Everything on a back-worn exoskeleton hangs on one upright. From its foot, a box is fixed behind at heights 57 and 141 mm and the arms' back plate at 268 and 317 mm, each with M4 screws 20 mm apart across the width. A waist pad at about 47 mm and a shoulder pad at 379 mm are fixed in front. A camera boom sits at the top with its upper face 750 mm high, held by two M3 screws from behind, 14 mm below the top and 20 mm apart. Both arms stretched forward bend the upright with about 14 N m. A 3 mm camera cable has to climb it. Heights may change from set to set. Use is dry, and ten are needed a year.

Heights that may change call for slots, not drilled holes. A stock 20 x 40 mm profile in 6063 has two 6 mm slots on each broad face, 20 mm apart, which match the M4 pattern and take hammer nuts at any height. The slot in one narrow side hides the camera's cable.

The load is small for it. Counting only the 1.6 mm lips of the front and rear faces, the section has about 7500 mm⁴, and 14 N m gives 14 000 x 10 / 7500 = 19 MPa.

The work is one saw cut to 750 mm and two 3.4 mm holes drilled through in a jig, 14 mm below the top, in the middle of the slots. Their screw heads then sit on a slot's floor, inside the profile.

The part in build123d (millimetres):

```python
"""Mast."""

from functools import cache
from build123d import *

REAR = (1, 0, 0)
CUT = Mode.SUBTRACT
CLEAR = {2.5: 2.9, 3: 3.4, 4: 4.5, 5: 5.5}
MAST_W = 40
MAST_D = 20
MAST_L = 750
SLOT_Y, SLOT_OPEN, SLOT_LIP, SLOT_ROOM, SLOT_DEPTH, SLOT_FLOOR, MAST_PORT, MAST_CORNER = 10, 6.2, 1.6, 11, 6.1, 5.8, 5, (2.3, 2.5)
BOOM_SCREW_Z = -14


def disc(centre, r, mode=Mode.ADD):
    with Locations(centre):
        Circle(r, mode=mode)


def shape(*corners, mode=Mode.ADD):
    turning = sum(p[0] * q[1] - q[0] * p[1] for p, q in zip(corners, corners[1:] + corners[:1]))
    Polygon(*(corners if turning > 0 else corners[::-1]), align=None, mode=mode)


@cache
def turned(*profile):
    """A solid of revolution about z through (radius, z)."""
    return Solid.revolve(Face(Wire.make_polygon([(r, 0, z) for r, z in profile])), 360, Axis.Z)


def bore(points, way, *steps, lead=0):
    """Stepped holes in a face that looks along way; each step is (diameter, depth from the face)."""
    profile, top = [(0, 0)], 0
    for d, depth in steps:
        profile += [(d / 2 + lead, 0), (d / 2, -lead)] if lead and not top else [(d / 2, top)]
        profile.append((d / 2, top := -depth))
    with Locations(*[Plane(p, z_dir=way) for p in points]):
        add(turned(*profile, (0, top)), mode=CUT)


def mast_section():
    """The 20 x 40 profile with six 6 mm slots, about its middle."""
    outer, lip = MAST_D / 2, MAST_D / 2 - SLOT_LIP
    half = [(outer, SLOT_OPEN / 2), (lip, SLOT_OPEN / 2), (lip, SLOT_ROOM / 2), (lip - 1.7, SLOT_ROOM / 2), (outer - SLOT_DEPTH, SLOT_FLOOR / 2)]
    slot = half + [(u, -v) for u, v in half[::-1]]
    with BuildSketch() as section:
        RectangleRounded(MAST_D, MAST_W, 1.5)
        for way in (-1, 1):
            shape(*[(v, way * (SLOT_Y + u)) for u, v in slot], mode=CUT)
            for y in (-SLOT_Y, SLOT_Y):
                shape(*[(way * u, y + v) for u, v in slot], mode=CUT)
            disc((0, way * SLOT_Y), MAST_PORT / 2, CUT)
        with GridLocations(MAST_D - 2 * MAST_CORNER[0], MAST_W - 2 * MAST_CORNER[0], 2, 2):
            Circle(MAST_CORNER[1] / 2, mode=CUT)
        void = [(lip, 2.9), (lip - 2.4, 2.9), (2.8, 6.1)]
        shape(*void, *[(-u, v) for u, v in void[::-1]], *[(-u, -v) for u, v in void], *[(u, -v) for u, v in void[::-1]], mode=CUT)
    return section.sketch


@cache
def make_mast():
    with BuildPart() as mast:
        extrude(mast_section(), amount=MAST_L)
        bore([(MAST_D / 2, y, MAST_L + BOOM_SCREW_Z) for y in (-SLOT_Y, SLOT_Y)], REAR, (CLEAR[3], MAST_D))
    return mast.part


result = make_mast()
```
